A small tracked carrier has a welded, watertight hull. This part closes one side of it. Positions are (y rearward from the middle, z above ground), in mm.

- It caps a folded sheet whose outer line runs (-455, 370), (-530, 340), (-530, 232), (-330, 120), (400, 120), (450, 170), (450, 370), with 5 mm outer bend radii.
- Four 30 x 30 tubes with 3 mm corners pass through at y 358, 214, 87 and -116, z 167, and are seal-welded. They run on through the far side too, and bring in 1.6 kN of vertical load in all.
- A bearing housing with a 110 mm flange passes through at (297, 258). It bolts to a plate 134 wide and 172 high, centred at (297, 280), welded on outside.
- An M16 panel fitting sits at (425, 320).
- Mud and water outside; 100 a year.

The side has to seal, and to pass the frame's load into the hull. The tubes run right through, so the bending stays in them and the sheet sees mainly shear: 1,600 N over eight upright edges of 30 x 2 mm is about 3 MPa. So 2 mm of S355 is enough, and it welds well to the folded sheet.

It is one flat laser cut, so the tube openings stay true to each other. They measure 30.4 mm, which leaves 0.2 all round for the tube and a gap that a seal weld closes.

The bearing window is 114 mm. The 110 mm flange passes with 2 mm all round and bears on the outer plate, not on thin sheet. That plate still laps the window by 10 mm at each side and 7 mm below for its weld. The port is 16.4 mm for the M16 fitting. The outline follows the folded sheet, with the same 5 mm corners, so the edges meet flush. The blank has no handed feature and serves both sides.

The model, in build123d:

```python
"""Hull side, drawn flat: its own x and y are the vehicle's y and z."""

from functools import cache
from build123d import *

CUT = Mode.SUBTRACT
DRIVE = (297, 258)
FRAME_TUBE = (30, 30, 2, 3)  # width, height, wall, corner
FRAME_TUBE_Y, FRAME_TUBE_Z = (358, 214, 87, -116), 167
HULL_X = 262
HULL_T = 2
HULL_R = 3
HULL_TOP = 370
HULL_LINE = [(-455, HULL_TOP), (-530, 340), (-530, 232), (-330, 120), (400, 120), (450, 170), (450, HULL_TOP)]  # nose, belly and rear
PANEL = {"Isolator": 32, "Charge socket": 22, "Release guide": 12, "Breather": 16, "Mast socket": 16, "Stop button": 22, "Aerial": 12}  # threads
SIDE_PORT = (425, 320)
REDUCER_X = 191
REDUCER_W = 88
HOUSING_X = REDUCER_X + REDUCER_W / 2
HOUSING_FLANGE = (110, HULL_X - HOUSING_X)


def pierce(points, d):
    """Holes in the sketch at hand."""
    with Locations(*points):
        Circle(d / 2, mode=CUT)


def rounded_outline(points):
    """An outline from (x, y) corners; a third number is the radius there."""
    with BuildSketch(mode=Mode.PRIVATE) as shape:
        add(Face(Wire.make_polygon([p[:2] for p in points])))
        for p in points:
            if len(p) > 2:
                fillet(shape.vertices().sort_by_distance((*p[:2], 0))[0], p[2])
    face = shape.sketch.face()
    return face if face.normal_at().Z > 0 else -face


def frame_tube_holes():
    with Locations(*[(y, FRAME_TUBE_Z) for y in FRAME_TUBE_Y]):
        RectangleRounded(FRAME_TUBE[0] + 0.4, FRAME_TUBE[1] + 0.4, FRAME_TUBE[3], mode=CUT)


@cache
def make_hull_side():
    with BuildPart() as side:
        with BuildSketch():
            add(rounded_outline([HULL_LINE[0], *[(*p, HULL_R + HULL_T) for p in HULL_LINE[1:-1]], HULL_LINE[-1]]))
            pierce([DRIVE], HOUSING_FLANGE[0] + 4)
            pierce([SIDE_PORT], PANEL["Mast socket"] + 0.4)
            frame_tube_holes()
        extrude(amount=HULL_T)
    return side.part


result = make_hull_side()
```
